A delivery robot's welded chassis needs a member across it ahead of the drive wheels and another behind; one drawing serves both. Sizes are from the middle of its top face.

- Two upright plates, 4 mm thick, run along the chassis with their inner faces 94 mm to each side. They carry the member and will be notched to suit.
- A 30 mm square post stands on top, 195 mm to each side. Each brings down up to 1700 N.
- A flat sheet tray lies on the top face, held by M4 screws from above at 75 and 155 mm to each side. There is no access from below.
- The front member also takes 700 N fore and aft from each drive, 172 mm out and 140 mm below the top face.
- Depth available below the top face: 45 mm.
- Indoor use; 1600 a year.

The posts overhang the plates, so the member bends; the drives also twist it. A closed section handles both. I take 40 x 40 x 2.5 square tube in S235, sawn to length and welded.

At the plate the post gives 1700 x 97 = 165 N m, about 40 MPa. The drive's thrust gives 700 x 120 = 84 N m of twist, about 12 MPa in shear. It also bends the front tube fore and aft: 700 x 74 = 52 N m at the plate, about 12 MPa on top of the post's 40. These are low, which suits welded joints under repeated load. The tube is also 5 mm wider than each post at front and back. Most of that is rounded corner, so the fillets there stay small.

At 420 mm long, the tube ends flush with the posts' outer faces.

The tray's screws need threads in a wall that can't be reached from inside. Four 6 mm holes take blind rivet nuts, and a countersink to 7 mm lets their heads sink flush so that the tray lies flat.

CAD program (OpenSCAD, mm):

```openscad
// Cross tube, along x. The origin is at its centre, 20 mm below the middle of the top face.

$fn = 96;
eps = 0.01;

TUBE = 40;
TUBE_WALL = 2.5;
CROSS_L = 420;
TRAY_SCREW_X = [75, 155];
RIVET_HOLE = 6;  // blind rivet nut M4, sunk flush
RIVET_HEAD = 7;
RIVET_SINK = 0.5;
SIDES = [1, -1];
CROSS_SCREW_X = [for (s = SIDES, x = TRAY_SCREW_X) s * x];


// Countersunk holes for rivet nuts in a tube's top wall.
module rivet_seats(places, z) {
    for (p = places)
        translate([p[0], p[1], z])
            rotate_extrude()
                polygon([
                    [0, -2 * TUBE_WALL],
                    [RIVET_HOLE / 2, -2 * TUBE_WALL],
                    [RIVET_HOLE / 2, -RIVET_SINK],
                    [RIVET_HEAD / 2, 0],
                    [RIVET_HEAD / 2, eps],
                    [0, eps]
                ]);
}

module rounded_square(side, r) {
    offset(r = r)
        square(side - 2 * r, center = true);
}

module square_tube(side, length) {
    linear_extrude(length, center = true)
        difference() {
            rounded_square(side, 4);
            rounded_square(side - 2 * TUBE_WALL, 4 - TUBE_WALL);
        }
}


difference() {
    rotate([90, 0, 90])
        square_tube(TUBE, CROSS_L);
    rivet_seats([for (x = CROSS_SCREW_X) [x, 0]], TUBE / 2);
}
```
